We need a spacer that sets the distance between the two plates of a small spindle frame and locates one on the other. Measure z upward from the floor of its seat in the lower plate.

- Lower seat: 6.40 mm diameter, 1.5 mm deep.
- Upper plate: underside at z 26.5, with a seat of 5.50 mm diameter whose floor is at z 28.
- Between them lies a plastic belt guard, from z 10 to z 26.4, with a 5.5 mm hole for this part. The part must carry the guard without clamping it.
- An M3 screw runs along the axis from the upper plate into the lower one, and clamps with up to 1.5 kN.

The frame works indoors, inside a casing. Each has four, so 6,000 a year.

The spacer has to be stiff, square at its ends and cheap to repeat, which suits a turned piece in aluminium 6061-T6. Drilled and parted from drawn bar in one set-up, its two diameters and the bore come out true to each other.

It is 28 mm long, floor to floor, so the clamping path is metal on metal. The lower 10 mm keep the bar's own 6.35 mm diameter, which leaves 0.05 mm in the lower seat. Above that a 5.45 mm neck passes through the guard and fits the upper seat with the same play. The step at z 10 carries the guard, which keeps 0.1 mm of air under the upper plate.

A 3.2 mm bore clears the screw. Chamfers of 0.3 mm lead both ends into their seats. The smallest section is the chamfered upper end, 4.85 mm over a 3.2 mm hole: 1,500 N / 10.4 mm² = 144 MPa, about half of yield.

CAD program (build123d, mm):

```python
"""Post."""

from build123d import *

SEAT_Z = 19.5
PLATE_Z = 36
LEAD_IN = 0.3
BLOCK_TOP = 11
POST_D = 6.35
POST_NECK_D = 5.45
POST_SEAT = 1.5
POST_Z, POST_TOP = BLOCK_TOP - POST_SEAT, PLATE_Z + POST_SEAT
M3_CLEAR = 3.2
BACKER_Z = SEAT_Z
UP = (Align.CENTER, Align.CENTER, Align.MIN)

with BuildPart() as pillar:
    Cylinder(POST_D / 2, BACKER_Z - POST_Z, align=UP)
    Cylinder(POST_NECK_D / 2, POST_TOP - POST_Z, align=UP)
    levels = pillar.edges().filter_by(GeomType.CIRCLE).group_by(Axis.Z)
    chamfer(levels[0] + levels[-1], LEAD_IN)
    Hole(M3_CLEAR / 2)

result = pillar.part
```
